Two instrument cases ride one above the other on a rover. This part fixes the upper to the lower. Two are needed a year.

Datum: centre of the lower case's lid, x across, y to the rear.
- lower case: 392 wide, 170 long, with M3 threads 9 deep at (±170, ±60)
- upper case: 392 wide, 170 long, 117 high, 5 kg, flat underneath, its edges from front to rear rounded to a 5 mm radius, with M4 threads in both sides at y −40 and 55, 71 above its base
- the upper case's width is not exact; allow 1.5 mm a side, which is shimmed at assembly
- the upper case goes in from above, after this part is fixed
- bumps double the weight, and may act sideways
- two 8 mm holes that face forward are wanted in front of the lower case and outside its width, at x ±219 and 14 below the lid

The upper case can only be held by its sides, so the part is a tray with two upright cheeks. It is laser-cut from 4 mm 5052, which takes a bend of 4 mm inside radius without cracking; 6061-T6 would need a wider one.

The cheeks stand 395 apart inside, which gives the 1.5 mm a side for shims. They are 150 long and 118 high, with 4.5 holes for the M4 screws. If one cheek took 98 N sideways at the screws, its bend would see about 18 MPa.

Four countersunk M3 screws fix the tray to the lid below. Their heads lie flush, so the upper case stands flat on the plate. In front, a 19 mm strip runs wider than the cheeks; 5 mm slits part it from their bends, so the metal does not tear. Two lugs with 8 mm holes turn down from this strip.

CAD program (build123d, mm):

```python
"""Instrument cradle."""

from collections import namedtuple
from build123d import *

FINE = {16: 1.5, 30: 1.5}
PITCH = {2: 0.4, 3: 0.5, 4: 0.7, 5: 0.8, 6: 1.0, 8: 1.25, **FINE}  # ISO 261
CLEAR = {3: 3.4, 4: 4.5, 5: 5.5, 6: 6.6, 8: 9.0}  # ISO 273 medium
REAMED, REAMER_ROOM = 0.2, 2  # a reamed hole is drilled so much smaller, and so much deeper
SUNK_HEAD = 2.24  # ISO 10642 head over thread diameter
DOWN = (0, 0, -1)
RIGHT = (1, 0, 0)
AFT = (0, 1, 0)
ON, UNDER = (Align.CENTER, Align.CENTER, Align.MIN), (Align.CENTER, Align.CENTER, Align.MAX)
CENTRE = [(0, 0)]
Holes = namedtuple("Holes", "kind at along size depth blind", defaults=[False])


def four(across, along, about=(0, 0)):
    return moved([(x * across / 2, y * along / 2) for y in (-1, 1) for x in (-1, 1)], about)


def moved(points, by):
    return [(x + by[0], y + by[1]) for x, y in points]


def on(points, z):
    return [(x, y, z) for x, y in points]


def upright(points, y):
    return [(x, y, z) for x, z in points]


BREAK = 0.3  # on the cut edges of plates that are too large to tumble; bent ones are brushed in the flat
CASE_W = 392
CASE_L = 170
CRADLE_BOLTS = four(340, 120)
CRADLE_T = 4
CRADLE_BEND_R = 4
CHEEK_ROOM = 1.5  # beside the case; each shim is cut from the sheet that fills the gap as found
CRADLE_FRONT, CHEEK_FRONT, CHEEK_H, RELIEF_W = -89, -65, 118, 5
LUG_X, LUG_W, LUG_H, LUG_HOLE_D, LUG_HOLE_Z = 219, 28, 29, 8, -14
LUG_FACE = CRADLE_FRONT - 1 - CRADLE_T - CRADLE_BEND_R  # each lug's bend begins 1 clear of the plate's edge
CHEEK_BOLTS = [(-40, 75), (55, 75)]  # y and z
CRADLE_HOLES = [
    Holes("sunk", on(CRADLE_BOLTS, CRADLE_T), DOWN, 3, CRADLE_T), Holes("plain", upright([(s * LUG_X, LUG_HOLE_Z) for s in (-1, 1)], LUG_FACE), AFT, LUG_HOLE_D, CRADLE_T),
]


def facing(points, along):
    """A place at each point whose -z runs along the given way, as a drill or a screw's shank does."""
    return [Location(Plane(tuple(p), z_dir=-Vector(along))) for p in points]


def drill(points, along, d, depth):
    with Locations(*facing(points, along)):
        Cylinder(d / 2, depth, align=UNDER, mode=Mode.SUBTRACT)


def cut_holes(table):
    for holes in table:
        drill(holes.at, holes.along, CLEAR[holes.size] if holes.kind == "sunk" else holes.size, holes.depth)
        if holes.kind == "tapped" and holes.blind:
            drill(holes.at, holes.along, holes.size - PITCH[holes.size], holes.depth + 3 * PITCH[holes.size])
        if holes.kind == "reamed" and holes.blind:
            drill(holes.at, holes.along, holes.size - REAMED, holes.depth + REAMER_ROOM)
        if holes.kind == "sunk":
            head = SUNK_HEAD * holes.size / 2
            with Locations(*facing(holes.at, holes.along)):
                Cone(1, head, head - 1, align=UNDER, mode=Mode.SUBTRACT)


def block(size, z0, at=CENTRE, mode=Mode.ADD):
    with Locations(*on(at, z0)):
        Box(*size, align=ON, mode=mode)


def folded(points, thick, radius):
    """The section of a bent strip: one face runs through the points, and the metal lies to their left."""
    face = [Vector(p) for p in points]
    ways = [(b - a).normalized() for a, b in zip(face, face[1:])]
    lefts = [Vector(-w.Y, w.X) for w in [ways[0], *ways, ways[-1]]]
    back = [p + (a + b) * (thick / (1 + a.dot(b))) for p, a, b in zip(face, lefts, lefts[1:])]
    with BuildSketch() as sketch:
        Polygon(*face, *reversed(back), align=None)
        for k in range(1, len(face) - 1):
            inner, outer = (back[k], face[k]) if ways[k - 1].cross(ways[k]).Z > 0 else (face[k], back[k])
            fillet(sketch.vertices().sort_by_distance(inner)[0], radius)
            fillet(sketch.vertices().sort_by_distance(outer)[0], radius + thick)
    return sketch.sketch


def break_edges(plate, thick, size=BREAK):
    """Chamfers the outline of a flat or bent plate on both faces: every sharp edge but those across its thickness."""
    faces = plate.faces()

    def sharp(edge):
        a, b = (face.normal_at(edge @ 0.5) for face in faces if edge in face.edges())
        return a.get_angle(b) > 45

    if size:
        chamfer([edge for edge in plate.edges() if sharp(edge) and abs(edge.length - thick) > 0.01], size)


edge = BREAK

half, flat = CASE_W / 2 + CHEEK_ROOM + CRADLE_T, CRADLE_T + CRADLE_BEND_R
with BuildPart() as cradle:
    cheeks = folded([(-half, CHEEK_H), (-half, 0), (half, 0), (half, CHEEK_H)], CRADLE_T, CRADLE_BEND_R)
    extrude(Plane.XZ.offset(-CHEEK_FRONT) * cheeks, CASE_L / 2 - CHEEK_FRONT, dir=AFT)
    block((2 * LUG_X + LUG_W, CHEEK_FRONT - RELIEF_W - CRADLE_FRONT, CRADLE_T), 0, [(0, (CHEEK_FRONT - RELIEF_W + CRADLE_FRONT) / 2)])
    block((2 * (half - flat) - 4, RELIEF_W, CRADLE_T), 0, [(0, CHEEK_FRONT - RELIEF_W / 2)])
    lug = folded([(CRADLE_FRONT, CRADLE_T), (LUG_FACE, CRADLE_T), (LUG_FACE, CRADLE_T - LUG_H)], CRADLE_T, CRADLE_BEND_R)
    for side in (-1, 1):
        extrude(Plane.YZ.offset(side * LUG_X) * lug, LUG_W / 2, both=True)
    fillet(cradle.edges().filter_by(Axis.Y).group_by(Axis.Z)[0], 10)
    break_edges(cradle, CRADLE_T, edge)
    drill([(-half, y, z) for y, z in CHEEK_BOLTS], RIGHT, CLEAR[4], 2 * half)
    cut_holes(CRADLE_HOLES)

result = cradle.part
```
